This is the last housing of a robot arm, between the sixth joint and the tool. It turns with the joint's drive inside it. Lengths run from the middle of the turning gap, positive toward the tool.

The drive is a round aluminium case, 60.05 mm across, from -9 to 14.5. Its 63 mm collar stops on the housing's end at -9. It has a 3 mm clocking pin at -4.5, at 45 degrees, and six M2.5 radial threads at 9.5, from 30 degrees. The rear end must turn in a 66 mm bore up to -1.5. A felt ring, 65.2 to 69.6 across, is bonded to a face at 0.5. At 80 the tool flange enters with a spigot of 59.97, 9.5 long, and six M2.5 screws on a 65 circle. At 64 come an M12 × 0.75 button (180 degrees) and an M8 × 0.5 socket (270 degrees). The neighbouring housings are 72 across.

Peak load 28 N m, bending or twisting; IP54; 600 a year. Weight here costs payload.

Nearly every face is round and several must run true, so I turn it from 6061-T6. Being aluminium like the drive's case, it keeps its shrink fit when the temperature changes.

The bore is 60 H6 and the case is pressed in by shrinking; six countersunk M2.5 screws secure it. A chamfered slot at the rear end takes the clocking pin. The neck is 65 mm across, 0.5 clear in its bore, and the step up to 72 at 0.5 gives the felt its face.

A full 6 mm wall is needed only at the ends, for the shrink seat, the flange screws and the two connector threads. Between 18 and 54 I bore it out to 67, which saves about 68 g. The 2.5 mm wall left there sees 28,000 / 9,200 = 3 MPa in bending. Button and socket get flat spot faces for their seals.

The part in build123d (millimetres):

```python
"""Tool barrel."""

import functools
from collections import namedtuple
from types import SimpleNamespace
from build123d import *

GAP = 1  # of every joint, closed by a felt slide ring in a wider room
PITCH = {2: 0.4, 2.5: 0.45, 3: 0.5, 6: 1}
CLEAR = {2: 2.4, 2.5: 2.9, 3: 3.4, 6: 6.6}
SUNK_HEAD, SINK = 2.24, 0.15  # ISO 10642 head in diameters, and how far it lies under the face
LEAD_IN, EDGE = 0.5, 0.3
PIN_D = 3  # clocking pins
WRIST_D = 72
NECK_D = 65
NECK_L = 9
NECK_CLOCK = 45  # turns the drive's plugs clear of the button
BARREL_END, BARREL_ROW, BUTTON_AT, BUTTON_D = 80, 9.5, 64, 14
FLANGE_SCREW_PCD = 65
BARREL_ROW_ANGLE = 30
SMALL = SimpleNamespace(name="Small", case_d=60, shrink=0.05, rear_d=59, rear_pcd=54.5, seat=25, lip=1.5, row=-6, row_m=2.5, trough_z=-9.5,
                        gear_d=60, flange=6, gear_pcd=54, screws=8, pilot_d=46, body_d=47, spline_d=35.5, cup_z=19, out_d=38, out_z=28, out_pcd=30,
                        stator_d=50, stack=8, winding=4, rim=1.6, ledge_d=48, gap_d=35, rotor_bore=26, rated=11, peak=28, brake_spring="Brake wave washer",
                        board_d=57, board_flat=27.5, brake_plug=(8.5, -20),
                        plugs={"bus": ("Upright bus connector", -22, 0, 0), "onward": ("Upright bus connector", 22, 1, 180), "motor": ("Upright motor connector", 0, 23, 270)})


def bolt_circle(pcd, count, z, start=0):
    """Places round the axis, looking up."""
    return [Rot(0, 0, start + 360 * k / count) * Pos(pcd / 2, 0, z) for k in range(count)]


def round_about(d, count, z, start=0):
    """Places on a diameter, looking outward."""
    return [spot * Rot(0, 90, 0) for spot in bolt_circle(d, count, z, start)]


def outline(profile):
    """A turned profile of (diameter, z) or (diameter, z, chamfer) as points (radius, z)."""
    corners, points = [Vector(p[0] / 2, p[1]) for p in profile], []
    for k, (p, here) in enumerate(zip(profile, corners)):
        sides = (corners[k - 1], corners[(k + 1) % len(corners)])
        points += [here + (side - here).normalized() * p[2] for side in sides] if len(p) > 2 else [here]
    return [(p.X, p.Y) for p in points]


def half_section(profile):
    with BuildSketch(Plane.XZ) as section:
        with BuildLine():
            Polyline(*outline(profile), close=True)
        make_face()
    return section.sketch


def across(x, z=0):
    """A plane square to the x axis; its own x runs along y, and its own y along z."""
    return Plane((x, 0, z), x_dir=(0, 1, 0), z_dir=(1, 0, 0))


Drilling = namedtuple("Drilling", "spot d depth sink tap tap_depth pitch kind", defaults=(0, 0, 0, 0, "drill"))  # it runs toward the spot's -z


def countersunk(spots, m, depth):
    return [Drilling(spot, CLEAR[m], depth, sink=round(SUNK_HEAD * m + 2 * SINK, 2)) for spot in spots]


def tapped(spots, m, depth, pitch=0):
    pitch = pitch or PITCH[m]
    return [Drilling(spot, round(m - pitch, 2), round(depth + 3 * pitch, 2), tap=m, tap_depth=depth, pitch=pitch) for spot in spots]


def spot_faced(spots, d, depth):
    return [Drilling(spot, d, depth, kind="flat") for spot in spots]


def pilot_drill(d):
    return round(d, 1) - 0.2


@functools.cache
def hole_shape(d, depth, sink, tap, tap_depth, pitch, kind):
    if tap:
        wall = [(tap, 1), (tap, -tap_depth), (d, -tap_depth), (d, -depth)]
    elif sink:
        wall = [(sink + 2, 1), (d, (d - sink) / 2), (d, -depth)]
    elif kind == "ream":
        wall = [(d + 2 * EDGE, 1), (d + 2 * EDGE, 0), (d, -EDGE), (d, -depth), (pilot_drill(d), -depth), (pilot_drill(d), -depth - 0.6)]
    elif kind == "chamfer":
        wall = [(d + 2 * EDGE, 1), (d + 2 * EDGE, 0), (d, -depth)]
    else:
        wall = [(d, 1), (d, -depth)]
    point = 0 if kind in ("flat", "chamfer") else 0.3 * wall[-1][0]
    with BuildPart() as shape:
        revolve(half_section([(0, 1), *wall, (0, wall[-1][1] - point)]), Axis.Z)
    return shape.part


def holes(drillings):
    return [hole.spot * hole_shape(*hole[1:]) for hole in drillings]


def turned_part(profile, drillings=()):
    with BuildPart() as piece:
        revolve(half_section(profile), Axis.Z)
        if drillings:
            add(holes(drillings), mode=Mode.SUBTRACT)
    return piece.part


def ring_part(od, bore, low, high):
    return turned_part([(bore, low), (od, low), (od, high), (bore, high)])


def barrel_row_spots(d, z, start=BARREL_ROW_ANGLE):
    return round_about(d, 6, z, start)


CLOCK_SLOT_W, CLOCK_SLOT_PAST, CLOCK_SLOT_R = PIN_D + 0.05, 2, 1


def clock_slot(d, depth, face=0):
    """Takes the drive's clocking pin; its mouth is chamfered, and its root is round because the shrink fit stretches the neck."""
    half, end = CLOCK_SLOT_W / 2, depth + CLOCK_SLOT_PAST
    flank = [(half + LEAD_IN, -1), (half + LEAD_IN, face), (half, face + LEAD_IN), (half, end)]
    with BuildPart() as slot:
        with BuildSketch(across(d / 2 - 2)) as section:
            Polygon(*flank, *[(-y, z) for y, z in flank[::-1]], align=None)
            fillet(section.vertices().group_by(Axis.Y)[-1], CLOCK_SLOT_R)
        extrude(amount=7)
    return slot.part


NECK_ROW = -SMALL.row - SMALL.lip
BARREL_MOUTH = Pos(0, 0, -NECK_L) * Rot(0, 0, NECK_CLOCK)
BUTTON_SPOT = round_about(WRIST_D - 3, 1, BUTTON_AT, 180)[0]
TOOL_SOCKET_SPOT = round_about(WRIST_D - 1.5, 1, BUTTON_AT, 270)[0]
TOOL_BARREL = [(SMALL.case_d, -NECK_L, EDGE), (NECK_D, -NECK_L, EDGE), (NECK_D, GAP / 2), (WRIST_D, GAP / 2, EDGE), (WRIST_D, BARREL_END, EDGE), (SMALL.case_d, BARREL_END, EDGE)]
BARREL_RELIEF = (67, 18, 54)  # diameter, start and end


def flange_screw_spots(z):
    return bolt_circle(FLANGE_SCREW_PCD, 6, z, 0)


def tool_barrel_holes():
    return (countersunk(barrel_row_spots(WRIST_D, BARREL_ROW), 2.5, 6.5) + tapped(flange_screw_spots(BARREL_END), 2.5, 6)
            + spot_faced([BUTTON_SPOT * Pos(0, 0, 1.5)], BUTTON_D + 0.5, 1.5) + tapped([BUTTON_SPOT], 12, 7, 0.75)
            + spot_faced([TOOL_SOCKET_SPOT * Pos(0, 0, 0.75)], 12, 0.75) + tapped([TOOL_SOCKET_SPOT], 8, 7, 0.5))


with BuildPart() as barrel:
    revolve(half_section(TOOL_BARREL), Axis.Z)
    add(ring_part(BARREL_RELIEF[0], SMALL.case_d - 1, *BARREL_RELIEF[1:]), mode=Mode.SUBTRACT)
    add(BARREL_MOUTH * clock_slot(SMALL.case_d, NECK_ROW), mode=Mode.SUBTRACT)
    add(holes(tool_barrel_holes()), mode=Mode.SUBTRACT)

result = barrel.part
```
